- Fixed axle for one wheel of a four-wheeled machine of up to 100 kg; 12,000 a year.
- Datum: the outer end of a welded socket tube, bore 16.4 mm, 70 mm long. A 5 mm cross hole for a spring pin lies 54 mm inboard of the datum.
- The wheel's hub has its own ball bearings, bore 16 mm, and is 56 mm long from the datum outward. It must turn freely, with about 0.5 mm of end play.
- The tyre's centre is 45 mm outboard.
- Outside the hub come a washer 13 × 30 × 6 mm and an M12 lock nut 14.4 mm high.
- Worst load: 1.5 kN upward at the tyre, when the machine drops off a kerb.
- Mud, water, no maintenance.

Bending at the socket's mouth decides the material: 1.5 kN × 45 mm = 68 N m, which on a 15.95 mm shaft is about 170 MPa. C45 bears that with margin. The axle is turned from bar and zinc plated.

The 15.95 mm diameter runs 126.5 mm without a step, through socket and hub: 70 + 56 mm, plus 0.5 mm of play. There it drops to 12 mm for the thread. The nut clamps the washer on this shoulder and not on the bearings, so it can be fully tightened while the wheel still turns freely.

The threaded end is 24 mm long, which takes the washer and nut and leaves 3.6 mm over. A 5 mm cross hole, 16 mm from the inner end, takes the pin. Bending has fallen to under a quarter there, so the hole costs no strength that matters. Both ends are chamfered for entry.

The part in OpenSCAD (millimetres):

```openscad
// Stub axle.
//
// z runs outward from the axle's inner end; the datum, the socket's outer end, lies at z = 70.
// SOCKET_Y and AXLE_PIN_Y are measured from the machine's middle.

$fn = 96;

HUB = 56;
AXLE = 16;
SOCKET_Y = [130, 200];
AXLE_PIN_Y = 146;
AXLE_PIN = 5;

SOCKET_L = SOCKET_Y[1] - SOCKET_Y[0];
AXLE_L = SOCKET_L + HUB + 0.5;

module axle() {
    r = (AXLE - 0.05) / 2;
    end_r = 12 / 2;
    end_z = AXLE_L + 24;
    chamfer = 1;

    rotate_extrude()
        polygon([
            [0, 0],
            [r - chamfer, 0],
            [r, chamfer],
            [r, AXLE_L],
            [end_r, AXLE_L],
            [end_r, end_z - chamfer],
            [end_r - chamfer, end_z],
            [0, end_z]
        ]);
}

module pin_hole() {
    translate([0, 0, AXLE_PIN_Y - SOCKET_Y[0]])
        rotate([90, 0, 0])
            cylinder(d = AXLE_PIN, h = 2 * AXLE, center = true);
}

difference() {
    axle();
    pin_hole();
}
```
